A switch needs a conductor through its moulded floor that also fastens a metal strip on each side. The upper strip is 0.6 mm thick and the lower 0.8 mm, each with a 2.0 mm hole; their facing sides are 1.8 mm apart, and the floor's hole is 3.2 mm. It carries 15 A, and its joints must stay tight if the plastic shrinks. The lower strip turns down into a tab 3.2 mm to one side of the axis, with its bend starting at 2.15 mm, and its foot reaches 2.7 mm to the other side. The tab may be pulled down with 88 N. The yearly need is 500,000.

To keep the joints independent of the plastic, both strips must be clamped metal to metal. The rivet therefore has a 3.0 mm body exactly 1.8 mm long, with a shoulder for each strip.

Copper wire suits both the current and cold heading: the body is upset in the middle and the ends are left straight. They enter the holes at 1.9 mm and are spun over with little force, which spares the floor. Once set they fill the 2.0 mm holes, giving 3.1 mm² of section.

The lower tail is 4.0 mm across and 0.7 mm high, so it supports the foot to just short of its bend. With the foot heeling at 2.7 mm, an 88 N pull puts 88 x 5.9 / 2.7 = 192 N on the rivet, or 61 MPa before any bending. The upper tail, 3.0 x 0.5 mm, passes the same pull to the upper strip: 192 / (π x 2.0 x 0.5) = 61 MPa in shear.

The part in FreeCAD (millimetres):

```python
"""Centre rivet. Origin on the upper shoulder. The upper end is set in the upper strip (the fulcrum), the lower end in the strip with the tab (the terminal)."""

import FreeCAD as App
import Part
from FreeCAD import Vector

MID_SEAT = 0.7
WELL_Z = 2.5
TAB_T = 0.8
FULCRUM_T = 0.6
BODY_D = 3.0
RIVET_D = 1.9
RIVET_HOLE_D = 2.0
TAIL_D, TAIL_H = 4.0, 0.7  # it backs the lower strip's foot up to its bend
SMALL_TAIL_D, SMALL_TAIL_H = 3.0, 0.5


def tenon(grip, tail_d, tail_h, riveted=True):
    """A rivet's end, below its shoulder. It is straight until it is set; then it fills its hole."""
    down = Vector(0, 0, -1)
    if riveted:
        tail = Part.makeCylinder(tail_d / 2, tail_h, Vector(0, 0, -grip), down)
        return Part.makeCylinder(RIVET_HOLE_D / 2, grip, Vector(0, 0, 0), down).fuse(tail)
    length = (RIVET_HOLE_D**2 * grip + tail_d**2 * tail_h) / RIVET_D**2
    return Part.makeCylinder(RIVET_D / 2, length, Vector(0, 0, 0), down)


riveted = True

body = Part.makeCylinder(BODY_D / 2, WELL_Z - MID_SEAT, Vector(0, 0, MID_SEAT - WELL_Z))
upper = tenon(FULCRUM_T, SMALL_TAIL_D, SMALL_TAIL_H, riveted)
upper.rotate(Vector(0, 0, 0), Vector(1, 0, 0), 180)
lower = tenon(TAB_T, TAIL_D, TAIL_H, riveted)
lower.translate(Vector(0, 0, MID_SEAT - WELL_Z))

rivet = body.fuse(upper).fuse(lower).removeSplitter()

result = rivet
Part.show(result)
```
